A pipe camera's head swings between two fork arms. Each arm ends in a flat face that would catch on pipe joints; this piece goes in front of it.
- Datum: the camera's axis, and the swing axis square across it.
- The arm's end face lies 17 mm ahead of the swing axis. It starts 16.5 mm from the camera's axis and follows the camera's outside, 60 mm across.
- From 24.5 mm outward, that face belongs to a screwed cover, flush with the arm, which must still come off.
- The head turns beside it and reaches 16 mm from the camera's axis.
- Lamps in the head shine past it at wide angles, and it must not shade them.
- The rod may push it against a joint with 400 N.
- There is no room for screws in the arm's tip.
- It works in sewage, at 0 to 40 °C.
- 120 a year.

To pass the lamps' light the piece has to be clear, and for want of screws it has to be glued. Acrylic does both, and polishes well after cutting.

The shape is a slice of the camera's own round: a disc 60 mm across and 5 mm thick, of which only the part beyond 16.5 mm from the axis stays. The flat that this leaves is in line with the arm and keeps 0.5 mm from the turning head. The front edge is rounded with a 4.8 mm radius, nearly the full thickness, so it rides up on a joint where a square edge would hook.

The glue goes on the arm only, and stays off the cover. A push of 400 N on roughly 340 mm² of arm is 1.2 MPa of compression on average. But a joint meets the rounding, whose centre lies 25.2 mm from the axis, 5 mm outside the middle of the glue. This lever adds about 4 MPa of bending, which leaves some 3 MPa of tension at the glue's inner edge, with no help from the cover counted. A two-part structural acrylic glue, good for roughly 10 MPa on acrylic and anodised aluminium, bears that.

Turning gives the round and its radius in one clamping. The disc is then milled down to the segment and polished.

CAD program (build123d, mm):

```python
"""Tip lens."""

from build123d import *

X, Y, Z = Vector(1, 0, 0), Vector(0, 1, 0), Vector(0, 0, 1)  # left, backward, up
AXES = {"x": X, "y": Y, "z": Z}
ADD = Mode.ADD
KEEP = Mode.INTERSECT
CAMERA_D = 60
FORK_GAP = 16.5
ARM_TIP = -17
HERE = Location()


def spot(axis, centre, station):
    place = list(centre)
    place.insert("xyz".index(axis), station)
    return Vector(*place)


def across(axis, station):
    return {"x": Plane.YZ.offset(station), "y": Plane.XZ.offset(-station), "z": Plane.XY.offset(station)}[axis]


def facing(at, way, turn=0):
    """The place at a point with its z along way."""
    return Plane(at, x_dir=next(axis for axis in (X, Y, Z) if abs(axis.dot(way)) < 1e-9), z_dir=way).location * Rot(Z=turn)


def outline(points):
    """A closed polygon; a third number rounds that corner."""
    face = Face(Wire.make_polygon([p[:2] for p in points]))
    for u, v, r in (p for p in points if len(p) == 3):
        face = face.fillet_2d(r, [face.vertices().sort_by_distance((u, v, 0))[0]])
    return face


def prism(axis, shape, start, end, mode=ADD, at=HERE):
    face = outline(shape) if isinstance(shape, list) else shape
    way = (at * Pos(AXES[axis])).position - at.position
    extrude(at * (across(axis, start) * face), end - start, dir=way, mode=mode)


def block(xs, ys, zs, mode=ADD, r=0, axis="z"):
    """A box; r rounds its edges along the axis."""
    spans = [sorted(xs), sorted(ys), sorted(zs)]
    start, end = spans.pop("xyz".index(axis))
    (u0, u1), (v0, v1) = spans
    prism(axis, [(u, v, r) if r else (u, v) for u, v in ((u0, v0), (u1, v0), (u1, v1), (u0, v1))], start, end, mode)


def turned(points, axis="z", centre=(0, 0), mode=ADD, at=HERE):
    """A profile of (diameter, station) revolved."""
    place = at * facing(spot(axis, centre, 0), AXES[axis])
    revolve(place * (Plane.XZ * outline([(p[0] / 2, *p[1:]) for p in points])), Axis.Z.located(place), mode=mode)


with BuildPart() as lens:
    turned([(0, ARM_TIP), (CAMERA_D, ARM_TIP), (CAMERA_D, ARM_TIP - 5, 4.8), (0, ARM_TIP - 5)], "y")
    block((-CAMERA_D, CAMERA_D), (-30, 0), (FORK_GAP, CAMERA_D), KEEP)

result = lens.part
```
